Design the ring that carries magnetic flux to a turning shaft sleeve and holds rings of magnetic fluid against it. Four identical ones are stacked in each seal: 800 a year.

Together they seal 3.5 bar, with a margin of 1.5. Between neighbours lies a row of 24 disc magnets, 9 x 2 mm, which the upper ring carries down with it at assembly.

- **Sleeve:** magnetic steel, 74.9 mm across, up to 800 rpm. Fits, run-out and side force may use an estimated 0.068 mm of the radial gap; a sleeve 60 K warmer takes another 0.023 mm.
- **Housing:** a 100 mm bore, 29.2 mm deep above a ledge of 96 mm bore. The stack must stand about 0.5 mm proud, where a spacer clamps it with 1.95 kN.
- **Pin:** 2 mm thick, 0.9 mm above the ledge at 47.5 mm radius. It keys the lowest ring.
- **O-ring:** 96 x 2 mm, closing the path round the outside.

The lowest ring meets solvent vapour. The fluid may reach 100 °C.

Each shoe takes a quarter of 3.5 bar, 87.5 kPa, and has to carry flux. That calls for magnetic stainless, so I use 420, though it resists corrosion less well than 316L. It is turned, milled, ground and passivated.

Seven teeth hold a fluid ring each, at 87.5/7 = 12.5 kPa. I estimate that a ring holds 18.6 kPa, still to be tested. The teeth are 0.3 mm wide. The grooves between them are 0.7 mm wide and 1 mm deep, many times the gap, so the field is strong only under the teeth.

The 75.1 mm bore leaves a gap of 0.1 mm. The known movements may use 0.091 mm of that, so bore and rim are ground.

Twenty-four pockets, 0.5 mm deep, keep the magnets apart, since like poles side by side repel. The magnets stand 1.5 mm proud, so the stack is 4 × 6.3 + 3 × 1.5 = 29.7 mm high, 0.5 mm above the bore.

The rim's groove squeezes the O-ring from 2 to 1.6 mm. One blind hole between two pockets takes the pin.

The model, in CadQuery:

```python
"""Pole shoe, drawn upside down: in the seal its pockets and pin hole face down, towards the ledge."""

import cadquery as cq

BREAK = 0.5
FIT = 0.03  # play of a centring fit, off the shaft
BREATHER_R = 47.5
SHOE_D = 100
SHOE_BORE = 75.1
TEETH, TOOTH, SLOT, SLOT_DEPTH = 7, 0.3, 0.7, 1
SHOE_GROOVE_D = 96.8
SHOE_GROOVE_W = 2.5
MAGNETS = 24
MAGNET_CIRCLE = 88
POCKET_D, POCKET_H = 9.2, 0.5
PIN_HOLE = 2.2
PIN_HOLE_H = 1
SHOE_H = TEETH * (TOOTH + SLOT) - SLOT


def band(inner, outer, z, height):
    """Plain ring or groove."""
    return cq.Workplane("XY", origin=(0, 0, z)).circle(outer / 2).circle(inner / 2).extrude(height)


shoe = (
    band(SHOE_BORE, SHOE_D - FIT, 0, SHOE_H)
    .edges(cq.selectors.RadiusNthSelector(-1))
    .chamfer(BREAK)
    .cut(band(SHOE_GROOVE_D, SHOE_D, (SHOE_H - SHOE_GROOVE_W) / 2, SHOE_GROOVE_W))
)
for i in range(TEETH - 1):
    shoe = shoe.cut(band(SHOE_BORE, SHOE_BORE + 2 * SLOT_DEPTH, TOOTH + i * (TOOTH + SLOT), SLOT))

shoe = (
    shoe.faces(">Z")
    .workplane(origin=(0, 0, SHOE_H))
    .polarArray(MAGNET_CIRCLE / 2, 0, 360, MAGNETS)
    .hole(POCKET_D, POCKET_H)
    .faces(">Z")
    .workplane(origin=(0, 0, SHOE_H))
    .polarArray(BREATHER_R, 180 / MAGNETS, 360, 1)
    .hole(PIN_HOLE, PIN_HOLE_H)
)

result = shoe
```
